A servomotor's body needs a closed spacer between its stator housing and its rear housing, both 140 mm across the flats with eight lobes of 10 mm radius on a 141 mm circle, at 30° and 60° in every quarter. Measured rearward from the spacer's front face, the stator housing's spigot, turned to 131.9 mm and widened to 131.96 mm by the stator's shrink fit, reaches 5.5 mm in and bottoms there, and the rear housing's face lies at 17 mm, with a register of 132 mm by 5.5 mm, where the ends of seven ribs, 16 mm wide and reaching in to a radius of 63.25 mm, are the stop; a gasket squeezed to 0.8 mm seals each joint, four M6 screws pass on a 143 mm circle at 30°, 120°, 210° and 300°, counted anticlockwise from the right as seen from behind, and a resin body 125 mm across fills the middle. The screws clamp with about 17 kN in all, the brake twists the joint with up to 48 N m, splashes reach the outside, and 5000 are needed a year.

The ring has to pass on alignment and clamping force while the gaskets only seal. It is die-cast in A380, and only its faces, register, spigot and screw holes are machined.

The body is 16.2 mm thick, which leaves 0.8 mm for the rear gasket. In front, a 132 mm register 5.5 mm deep takes the housing's spigot. At the rear, a 131.96 mm spigot stands 6.3 mm out, so it passes the gasket and bottoms 5.5 mm inside the next register. Metal therefore carries the clamping: on the front stop, 17 kN over about 610 mm² is 28 MPa. At the rear the spigot bears only on the seven ribs, where 17 kN over about 230 mm² is 74 MPa on average, under half of A380's yield strength of about 160 MPa.

The bore narrows with its draft from about 128 to 126.5 mm and clears the resin by at least 0.75 mm a side. The screw holes are 6.6 mm. The four lobes without screws are cored out from the front, which keeps the metal even. One lobe carries a round boss.

The part in CadQuery (millimetres):

```python
"""Intermediate ring."""

from math import cos, hypot, radians, sin, tan
import cadquery as cq

FRAME = 140
HALF = FRAME / 2
LOBE_PCD, LOBE_R, LOBE_ANGLE, LOBE_ROOT = 141, 10, 30, 1.5
TIE_ANGLES = [LOBE_ANGLE + 90 * k for k in range(4)]
COVER_ANGLES = [90 - LOBE_ANGLE + 90 * k for k in range(4)]
LOBE_ANGLES = TIE_ANGLES + COVER_ANGLES
FLAT_W = LOBE_PCD * sin(radians(LOBE_ANGLE))
TIE_PCD = 143  # housing screws
M6_CLEAR = 6.6
LEAD = 0.5  # lead-in chamfers
STOCK = 0.5
PARTING_STEP = 0.2
RING_AT = 209
REAR_AT = 226
SEATED = 0.8
WEDGE_POCKET_D = 4
WEDGE_ANGLE = 8
REGISTER_L = 5.5
REGISTER_PLAY = 0.04
RING_L = REAR_AT - RING_AT - SEATED
RING_PARTING, RING_BOSS_R, RING_BOSS_AT = 5, 8, (-62.5, 37)
RING_BORE_D, REAR_REGISTER_D, RING_WEDGE_PCD = 126.5, 132, 140
RING_END = REAR_AT - RING_AT + REGISTER_L


def slope(length, angle):
    return length * tan(radians(angle))


def polar(r, angle):
    return r * cos(radians(angle)), r * sin(radians(angle))


def on_circle(diameter, angles):
    return [polar(diameter / 2, a) for a in angles]


def turned(*points):
    """A closed half section through (r, z), revolved about Z."""
    return cq.Workplane("XZ").polyline(points).close().revolve(360, (0, 0), (0, 1))


def lobed(grow=0):
    """The body's section, grown or shrunk all round."""
    return (
        cq.Sketch()
        .circle(HALF + grow - 0.01)
        .rect(FRAME + 2 * grow, FLAT_W)
        .rect(FLAT_W, FRAME + 2 * grow)
        .push(on_circle(LOBE_PCD, LOBE_ANGLES))
        .circle(LOBE_R + grow)
        .reset()
        .rect(FRAME + 2 * grow, FRAME + 2 * grow, mode="i")
        .clean()
        .reset()
        .vertices()
        .filter(lambda v: hypot(v.Center().x, v.Center().y) < HALF + grow + 0.1)
        .fillet(LOBE_ROOT - grow)
        .reset()
    )


def core_pins(points, z, d, length, draft=1.5):
    """Tapered pins, d across where they leave the die at z."""
    pin = cq.Solid.makeCone(d / 2, d / 2 - slope(length, draft), length)
    return (
        cq.Workplane("XY", origin=(0, 0, z))
        .pushPoints(points)
        .eachpoint(lambda loc: pin.moved(loc), True)
    )


def register_seat(d, depth):
    """A turned seat that opens at z = 0, with its lead-in."""
    return [(0, -2 * STOCK), (d / 2 + LEAD, -2 * STOCK), (d / 2 + LEAD, 0), (d / 2, LEAD), (d / 2, depth), (0, depth)]


def faced(z, way):
    """All stock beyond the face at z."""
    return turned((0, z), (FRAME, z), (FRAME, z + way * 10), (0, z + way * 10))


TIE_HOLES = on_circle(TIE_PCD, TIE_ANGLES)
WEDGE_ANGLES = [a - WEDGE_ANGLE for a in TIE_ANGLES] + [a + WEDGE_ANGLE for a in COVER_ANGLES]
RING_WEDGES = on_circle(RING_WEDGE_PCD, WEDGE_ANGLES)


def rear_spigot(r, face, end):
    """It passes a gasket and bottoms in the next piece's register"""
    return [(r - LEAD, end), (r, end - LEAD), (r, face)]


REAR_SPIGOT_R = (REAR_REGISTER_D - REGISTER_PLAY) / 2
RING_SPIGOT = rear_spigot(REAR_SPIGOT_R, RING_L, RING_END)
RING_POCKETS = on_circle(TIE_PCD + 2, COVER_ANGLES)


def ring_casting():
    back, end, register, spigot = RING_L + STOCK, RING_END + STOCK, REAR_REGISTER_D / 2 - STOCK, REAR_SPIGOT_R + STOCK
    front_half = (
        cq.Workplane("XY")
        .placeSketch(lobed(-PARTING_STEP))
        .extrude(RING_PARTING + STOCK, taper=2)
        .mirror("XY")
        .translate((0, 0, RING_PARTING))
    )
    bore = (
        turned((0, -STOCK), (register, -STOCK), (register - 0.3, REGISTER_L - STOCK),
               (RING_BORE_D / 2 + 0.7, REGISTER_L - STOCK), (RING_BORE_D / 2, end), (0, end))
        .edges(cq.selectors.RadiusNthSelector(-2))
        .fillet(0.8)
    )
    return (
        cq.Workplane("XY", origin=(0, 0, RING_PARTING))
        .placeSketch(lobed())
        .extrude(back - RING_PARTING, taper=1.4)
        .union(front_half)
        .union(core_pins([RING_BOSS_AT], RING_PARTING, 2 * RING_BOSS_R, back - RING_PARTING))
        .union(turned((0, back), (spigot + 0.9, back), (spigot + 0.3, back + 0.6), (spigot, end), (0, end)))
        .cut(bore)
        .cut(core_pins(TIE_HOLES, -STOCK, M6_CLEAR - 0.6, back + STOCK))
        .cut(core_pins(RING_POCKETS, -STOCK, 7, RING_L - 2.5, 2))
        # Cores out the wedge between a flat and a lobe
        .cut(core_pins(RING_WEDGES, -STOCK, WEDGE_POCKET_D, 3 * WEDGE_POCKET_D, 3))
    )


result = (
    ring_casting()
    .cut(faced(0, -1))
    .cut(turned(*register_seat(REAR_REGISTER_D, REGISTER_L)))
    .cut(turned((0, RING_END), *RING_SPIGOT, (FRAME, RING_L), (FRAME, RING_END + 1), (0, RING_END + 1)))
    .cut(cq.Workplane("XY").pushPoints(TIE_HOLES).circle(M6_CLEAR / 2).extrude(RING_L))
)
```
